This is what a finger presses to let air into a cooler whose lid is held by suction. It slides in a bore 20.4 mm wide and moves 3 mm inward, until it meets a shoulder 11 mm below the wall's outer face; at rest its top should be level with a flange 2 mm proud of that face. A spring of 15.5 mm outside and 13.1 mm inside diameter pushes it outward with 7 to 9 N, bearing in the plane of the wall's face. It must fasten by hand to a 3.8 mm stem whose end, tapered to 2.2 mm over the last 2 mm, lies 11 mm below that plane; the stem has a groove 2.8 mm thick and 1.8 mm wide, with its outer flank at 14 mm. Air has to get past even when it is pressed. Salt and sand are normal. 4,000 a year.

Fitting by hand with no tool points to a snap, and acetal is springy and slides well. It is injection moulded.

The cap is 20 mm across and 10 mm high, with a 2 mm face. Its skirt ends 8 mm below the wall's face, so it meets the shoulder after exactly 3 mm. The spring sits under the face, kept central by the skirt.

From the middle, two claws reach down 15.5 mm, split by a 2 mm slot. Each ends in a 0.4 mm barb that springs into the stem's groove and hooks under its outer flank, so the spring pulls the snap tighter. Bending a claw 14 mm long by 0.4 mm strains it by less than 1%. The hole for the stem runs out through the face, so a mould pin can form the tops of the barbs.

Three vents, 3 mm wide, are cut through the rim and the whole skirt, so air passes with the button fully in.

The model, in OpenSCAD:

```openscad
// Valve button. Origin under its face, where the spring bears.

$fn = 96;

DRAFT = 1;
VALVE_WALL = 2;
STEM_D = 3.8;
BUTTON_D = 20;
BUTTON_H = 10;
// the button's two claws snap into the stem's groove
CLAW_D = 6.6;
CLAW_L = 14;
SLIT = 2;
BARB = 0.4;
BARB_L = 1.5;

r = BUTTON_D / 2;
claw = CLAW_D / 2;
hole = STEM_D / 2 - BARB;
low = VALVE_WALL - BUTTON_H;
end = -CLAW_L - BARB_L;
eps = 0.01;

// A round piece from its (r, z) profile.
module turned(profile) {
    rotate_extrude() polygon(profile);
}

// The room for the stem's head, open through the button's face.
module claw_room() {
    top = STEM_D / 2 + 0.35;
    turned([
        [0, -CLAW_L], [STEM_D / 2 + 0.15, -CLAW_L],
        [top, VALVE_WALL], [top, VALVE_WALL + eps], [0, VALVE_WALL + eps]
    ]);
}

// The button with its face's rim rounded.
module body() {
    fillet = 0.8;
    steps = 24;
    lean = atan(0.15 / BUTTON_H);
    rim_r = r - 0.15 + fillet * tan(lean) - fillet / cos(lean);
    rim = [
        for (i = [0 : steps])
            let (a = lean + (90 - lean) * i / steps)
            [rim_r + fillet * cos(a), VALVE_WALL - fillet + fillet * sin(a)]
    ];
    turned(concat(
        [
            [hole, VALVE_WALL], [hole, end], [claw, end], [claw + 0.2, 0],
            [r - 1.9, 0], [r - 1.75, low], [r, low]
        ],
        rim
    ));
}

module slit() {
    half = SLIT / 2 + 0.1;
    wide = half + eps * tan(0.6);
    narrow = half + end * tan(0.6);
    rotate([90, 0, 0])
        linear_extrude(CLAW_D + 2, center = true)
            polygon([[-wide, end - eps], [wide, end - eps], [narrow, 0], [-narrow, 0]]);
}

module vent() {
    corner = 1;
    translate([r, 0, low - eps])
        hull()
            for (x = [-1, 1], y = [-1, 1])
                translate([x * (6 / 2 - corner), y * (3 / 2 - corner), 0])
                    cylinder(
                        h = BUTTON_H + 2 * eps,
                        r1 = corner - eps * tan(DRAFT),
                        r2 = corner + (BUTTON_H + eps) * tan(DRAFT)
                    );
}

difference() {
    body();
    claw_room();
    slit();
    for (angle = [0, 120, 240])
        rotate([0, 0, angle]) vent(); // vents
}
```
